- Clamping screw of a bench vise; it turns in the moving jaw and travels with it. Lengths count back from the face that pushes on the jaw.
- Jaw: a 22 mm bore from 2 to 15 mm, behind a hardened thrust ring 22 × 32 × 2. A spring and a washer follow, held by a DIN 471 22 mm circlip whose front lies at 36.
- Half nut, 60 mm long, engages from below anywhere between 53 and 242. Right-hand buttress thread: 4 mm pitch, load flank 5 degrees, back 30 degrees, nut bore 17.2 mm. The load flank faces the head.
- Two 22.5 mm bores guide the thread.
- A 30 mm washer on an M10 × 16 screw closes the rear end, which must lie at 253.5 to stop the travel.
- A 14 mm sliding handle crosses the front end.
- 45 N·m; pull 13 kN; greased; 4,000 a year.

Pull and torque are moderate, but the thread rubs on iron for years. C45 bright bar suits it, turned and threaded between collet and centre. It is zinc plated, and the thread runs in grease.

The thread is 21.9 mm across, which leaves 0.3 mm to a side in the guide bores, and 2.75 mm deep. Its 16.4 mm core has 211 mm², so 13 kN gives 62 MPa. A relief from 42 to 50 mm lets the threading tool start freely and ends before the nut's foremost position.

The head is 32 mm across, as wide as the thrust ring, and 32 mm long. Its 14.5 mm cross hole sits 19.5 mm from the shoulder, which leaves 12 mm of steel towards the load. A small undercut, 21 mm across, lets the ring lie flat. The circlip's groove is also 21 mm. The tail is tapped M10, 17 mm deep, for the stop screw. The whole screw is 285.5 mm long.

The model, in CadQuery:

```python
"""Lead screw. Along z, with the head's shoulder on z = 0."""

import cadquery as cq
from math import radians, tan

OPENING = 128
BOSS_X = 174.5
WALL_X = 161.5
HEAD_D = 32
HEAD_L = 32
HANDLE_AT = 19.5
SCREW_D = 21.9
PITCH = 4
THREAD_DEPTH = 2.75
GROOVE_W = 1.75
FLANK_ANGLE = 5
BEVEL = 1.45
BEVEL_ANGLE = 30
RELIEF, THREAD_FROM, UNDERCUT_D, UNDERCUT_W, TAIL_TAP, TAIL_DRILL = 42, 50, 21, 1.3, 17, 21
SPRING_L = 19
WASHER_T = 2
CLIP_GROOVE = 21
CLIP_SLOT = 1.3
HANDLE_HOLE = 14.5
LEVER_X = 93
NUT_BORE = 17.2
FLANK_PLAY = 0.05
BLOCK_REAR = 51
HEAD_X, WASHER_X, TAIL_X = BOSS_X + WASHER_T, WALL_X - SPRING_L - WASHER_T, BLOCK_REAR - OPENING
SCREW_L, CLIP_AT, ROOT_D = HEAD_X - TAIL_X, HEAD_X - WASHER_X, SCREW_D - 2 * THREAD_DEPTH
LOAD_FLANK = LEVER_X - FLANK_PLAY - HEAD_X  # where one load flank of the screw lies, in phase with the nut
FLANK_SLOPE, PITCH_LINE = tan(radians(FLANK_ANGLE)), (SCREW_D - NUT_BORE) / 4  # the pitch line's depth under either crest
GROOVE_MID = (THREAD_DEPTH - PITCH_LINE) * FLANK_SLOPE + GROOVE_W / 2  # along the axis, from the load flank on the pitch line
BEVEL_FOOT = GROOVE_MID + GROOVE_W / 2 + (THREAD_DEPTH - BEVEL) * FLANK_SLOPE


def thread_groove(crest):
    """One right-hand turn of the thread's groove, whose load flank starts on +x."""
    floor, air = THREAD_DEPTH - 0.01, 0.2
    corners = [(-air, -(PITCH_LINE + air) * FLANK_SLOPE), (floor, GROOVE_MID - GROOVE_W / 2), (floor, GROOVE_MID + GROOVE_W / 2),
               (BEVEL, BEVEL_FOOT), (-air, BEVEL_FOOT + (BEVEL + air) * tan(radians(BEVEL_ANGLE)))]
    path = cq.Wire.makeHelix(PITCH, PITCH, crest)
    return (
        cq.Workplane("XZ")
        .polyline([(crest - depth, along) for depth, along in corners])
        .close()
        .sweep(path, isFrenet=True)
    )


def screw_profile():
    """Corners (r, z) of the turned screw, from the head's end to the tail."""
    head, r, root = HEAD_D / 2, SCREW_D / 2, ROOT_D / 2
    return [(head - 1, HEAD_L), (head, HEAD_L - 1), (head, 0.5), (head - 0.5, 0), (r, 0), (r, THREAD_DEPTH - RELIEF), (root, -RELIEF),
            (root, -THREAD_FROM), (r, -THREAD_FROM - THREAD_DEPTH), (r, THREAD_DEPTH - SCREW_L), (root, -SCREW_L)]


groove = thread_groove(SCREW_D / 2).val()
screw = (
    cq.Workplane("XZ")
    .polyline([(0, HEAD_L), *screw_profile(), (0, -SCREW_L)])
    .close()
    .revolve(360, (0, 0, 0), (0, 1, 0))
)

# The undercut that lets the thrust washer lie flat, and the circlip's groove
for d, width, z in ((UNDERCUT_D, UNDERCUT_W, 0), (CLIP_GROOVE, CLIP_SLOT, -CLIP_AT)):
    screw = screw.cut(cq.Workplane("XY", origin=(0, 0, z)).circle(d / 2 + 1).circle(d / 2).extrude(-width))

turns = [LOAD_FLANK + k * PITCH for k in range(-60, 10)]
grooves = cq.Workplane("XY").newObject(
    [groove.moved(cq.Location((0, 0, z))) for z in turns if -SCREW_L - 1.5 * PITCH < z < -THREAD_FROM]
)
screw = screw.cut(grooves)

handle_hole = cq.Workplane("XZ", origin=(0, 0, HANDLE_AT)).circle(HANDLE_HOLE / 2).extrude(HEAD_D, both=True)
screw = screw.cut(handle_hole)

# M10 for the stop screw
tap_r, drill_r = 10 / 2, 8.5 / 2
tail_hole = (
    cq.Workplane("XZ", origin=(0, 0, -SCREW_L))
    .polyline([(0, 0), (tap_r, 0), (tap_r, TAIL_TAP), (drill_r, TAIL_TAP), (drill_r, TAIL_DRILL),
               (0, TAIL_DRILL + drill_r / tan(radians(59)))])
    .close()
    .revolve(360, (0, 0, 0), (0, 1, 0))
)
screw = screw.cut(tail_hole)

result = screw
```
